Spray hoses run along the outside of a drone's arms. Two clips on each of four arms carry them.

- Arm: a carbon fibre tube, 36 mm in diameter, which must not be drilled.
- Hose: 8 mm outside, parallel to the tube, its axis 27 mm below the tube's axis.
- The clip is pushed on from below by hand and must not slide under vibration.
- The hose is threaded through before its fittings are connected, and must not drop out.
- The hose holds liquid at 4 bar; its weight on a clip is small.
- Sun, crop chemicals and daily washing.

80,000 a year, so it should come from the tool finished.

The tube may not be drilled, so the clip has to snap round it and hold by its own spring. I mould it in black, UV-stabilised, unfilled PA6, which bends further than a glass-filled grade before it cracks.

The ring's bore is 34.4 mm, 1.6 mm under the tube. The wall is 3 mm and the clip 10 mm wide. The mouth at the top is about 30 mm across, so each lip opens by some 3 mm as the tube goes in, and the ring then holds about two thirds of the way round.

A 1.6 mm wall and a 35.4 mm bore would grip too weakly to keep the clip from sliding. In moist air PA6 has a modulus of about 1,000 MPa, and such a ring's section a second moment of 10 × 1.6³ / 12 = 3.4 mm⁴. Each lip would be sprung out by 0.45 mm and press with 1,000 × 3.4 × 0.45 / (1.27 × 18.5³) = 0.19 N. With the reaction at the bottom that makes about 0.6 N, and at a friction of 0.25 the clip would slide at 0.15 N, roughly the weight of the clip and its 270 mm of filled hose. Moisture also widens the bore by some 0.25 mm. The 3 mm wall has a second moment of 22.5 mm⁴. Even with the 34.4 mm bore so widened, each lip is sprung out by 1.0 mm and presses with 1,000 × 22.5 × 1.0 / (1.25 × 18.7³) = 2.8 N, which makes about 8 N in all. The clip slides at about 2 N, and at 1 N once the PA6 has relaxed by half, still some five times the weight on it; the ring strains by under 1% as the tube goes in, which PA6 bears.

The hose runs through a closed 8.4 mm eye, drawn 27 mm below the tube's axis. On the tube the tight ring sits 0.8 mm lower than moulded, and the eye with it; both clips of an arm do so, and the hose stays parallel. A closed eye cannot lose the hose, and threading is allowed. An 8 mm bore would have no clearance, and a hose 0.1 mm over size would bind in it. The eye is 11.6 mm outside, which leaves it a 1.6 mm wall. A web 2.4 mm thick joins eye and ring.

The clip is parted across its middle, with a slight taper in the bores from there to both faces. It needs no slides.

The part in CadQuery (millimetres):

```python
"""Hose clip. Origin on the tube's axis, in the middle of the clip's width; Z runs along the tube and Y points up, so HOSE_Z is laid off along Y."""

import math
import cadquery as cq

DRAFT = 1.0
RIB_DRAFT = 0.6
TUBE_D = 36
HOSE_D = 8
HOSE_Z = -27
CLIP_WIDTH = 10
CLIP_WALL = 3  # a thinner ring slides along the tube
CLIP_GRIP = 1.6
EYE_WALL = 1.6
EYE_PLAY = 0.4  # lets the hose be threaded through


def tan(degrees):
    return math.tan(math.radians(degrees))


def boss(y, d, draft=DRAFT):
    """A drafted round pad from the parting plane to the clip's upper side."""
    height = CLIP_WIDTH / 2
    return cq.Workplane(
        obj=cq.Solid.makeCone(d / 2, d / 2 - height * tan(draft), height, cq.Vector(0, y, 0))
    )


def make_hose_clip():
    web = (
        cq.Workplane("XY")
        .center(0, (HOSE_Z - TUBE_D / 2) / 2)
        .rect(2 * 1.2, -TUBE_D / 2 - HOSE_Z)
        .extrude(CLIP_WIDTH / 2, taper=DRAFT)
    )
    mouth = (
        cq.Workplane("XY")
        .polyline([(-15, 8), (15, 8), (18, 24), (-18, 24)])
        .close()
        .extrude(CLIP_WIDTH, taper=-DRAFT)
    )
    half = (
        boss(0, TUBE_D - CLIP_GRIP + 2 * CLIP_WALL)
        .union(web)
        .union(boss(HOSE_Z, HOSE_D + EYE_PLAY + 2 * EYE_WALL))
        .cut(boss(0, TUBE_D - CLIP_GRIP, -RIB_DRAFT))
        .cut(boss(HOSE_Z, HOSE_D + EYE_PLAY, -RIB_DRAFT))
        .cut(mouth)
    )
    return half.mirror("XY", union=True)


result = make_hose_clip()
```
